A floor squeegee is lifted on two parallel links, one 40 mm above the other. Both links are this same part, so we need 800 a year.

Datum: the line between the link's two pins.

- The pins are 8 mm in diameter and 105 mm apart. They run in flanged plastic bushes, 10 mm outside, with flanges 1.5 mm thick.
- At each end the link straddles a bracket that is 100 mm wide over its outer faces, with 0.5 mm of play on each side.
- A lifting actuator lies between the two links, so that side stays empty.
- On the other side there are 30 mm of room, but only between the two brackets, whose ends are 75 mm apart.
- When the blades snag, the lower link is pulled with 1.3 kN.
- The left and right ends must move together.
- Dirty water, always.

Two arms joined by a web give a link that can't skew. I make it as one channel from 3 mm stainless 304, laser-cut and bent twice, then powder-coated. Stainless is worth its price in dirty water.

The inside is 104 mm wide: the 100 mm bracket, two bush flanges and the play. The web's outer face lies 21 mm from the pin line, all on one side. Fitted one way up above and the other way up below, the same part leaves the space between the links to the actuator.

The web is 50 mm long, which keeps it between the two brackets as the links swing.

The arms are 22 mm wide with 10 mm holes for the bushes, reamed in line after bending so that the pins run freely. At a hole 12 x 3 mm remain on each side of the link, and 650 N gives 18 MPa there.

CAD program (build123d, mm):

```python
"""Squeegee yoke."""

import math
from build123d import *

CUT = Mode.SUBTRACT
SIDES = (-1, 1)


def sin(degrees):
    return math.sin(math.radians(degrees))


def tan(degrees):
    return math.tan(math.radians(degrees))


def front(y):
    """Sketch plane for (x, z); it faces ahead."""
    return Plane.XZ.offset(-y)


def side(x):
    """Sketch plane for (y, z); it faces left."""
    return Plane.YZ.offset(x)


def outline(*corners):
    """A face with these corners, each (u, v) or (u, v, radius)."""
    points, stops, edges = [Vector(c[0], c[1]) for c in corners], [], []
    for before, here, after, corner in zip(points[-1:] + points, points, points[1:] + points[:1], corners):
        if len(corner) < 3 or not corner[2]:
            stops.append([here])
            continue
        a, b = (before - here).normalized(), (after - here).normalized()
        half = a.get_angle(b) / 2
        leg, sag = corner[2] / tan(half), corner[2] / sin(half) - corner[2]
        stops.append([here + a * leg, here + (a + b).normalized() * sag, here + b * leg])
    for stop, following in zip(stops, stops[1:] + stops[:1]):
        if len(stop) == 3:
            edges.append(Edge.make_three_point_arc(*stop))
        if (following[0] - stop[-1]).length > 1e-6:
            edges.append(Edge.make_line(stop[-1], following[0]))
    face = Face(Wire(edges))
    return face if face.normal_at().Z > 0 else -face


def shifted(path, gap):
    """The path moved to its left by the gap; its corner radii follow."""
    points = [Vector(c[0], c[1]) for c in path]
    ways = [(b - a).normalized() for a, b in zip(points, points[1:])]
    moved = []
    for point, corner, a, b in zip(points, path, ways[:1] + ways, ways + ways[-1:]):
        spot = point + Vector(-a.Y - b.Y, a.X + b.X) * (gap / (1 + a.dot(b)))
        moved.append((spot.X, spot.Y, corner[2] - math.copysign(1, a.cross(b).Z) * gap if len(corner) > 2 and corner[2] else 0))
    return moved


def strip(thickness, radius, *path):
    """The section of a bent sheet that lies left of the path, with this inside radius at every bend."""
    turns = [(b[0] - a[0]) * (c[1] - b[1]) - (b[1] - a[1]) * (c[0] - b[0]) for a, b, c in zip(path, path[1:], path[2:])]
    bent = [path[0][:2], *((p[0], p[1], radius + thickness * (turn > 0)) for p, turn in zip(path[1:], turns)), path[-1][:2]]
    return outline(*bent, *reversed(shifted(bent, thickness)))


def patch(u0, u1, v0, v1, radius=0):
    return outline((u0, v0, radius), (u1, v0, radius), (u1, v1, radius), (u0, v1, radius))


def oblong(wide, high, radius=0, at=(0, 0)):
    return patch(at[0] - wide / 2, at[0] + wide / 2, at[1] - high / 2, at[1] + high / 2, radius)


def discs(diameter, *spots):
    return Sketch([Face(Wire.make_circle(diameter / 2, Plane((u, v, 0)))) for u, v in spots or [(0, 0)]])


def bar(a, b, wide):
    """A slot-shaped face between two centres."""
    way = Vector(b) - Vector(a)
    return oblong(way.length + wide, wide, wide / 2).rotate(Axis.Z, math.degrees(math.atan2(way.Y, way.X))).translate((Vector(a) + Vector(b)) / 2)


BUSH_FLANGE = 1.5
YOKE_HALF = 50
YOKE_T = 3
YOKE_L = 105
YOKE_PIN_D = 8
YOKE_LEG = YOKE_HALF + BUSH_FLANGE
SIDE_PLAY = 0.5

half, web, neck = YOKE_LEG + SIDE_PLAY + YOKE_T, 21, 50
with BuildPart() as yoke:
    extrude(front(YOKE_L / 2) * strip(YOKE_T, YOKE_T, (half, 0), (half, web), (-half, web), (-half, 0)), amount=neck / 2, both=True)
    for s in SIDES:
        extrude(side(s * (half - YOKE_T / 2)) * bar((0, 0), (YOKE_L, 0), 22), amount=YOKE_T / 2, both=True)
    extrude(Plane.YZ * discs(YOKE_PIN_D + 2, (0, 0), (YOKE_L, 0)), amount=half, both=True, mode=CUT)

result = yoke.part
```
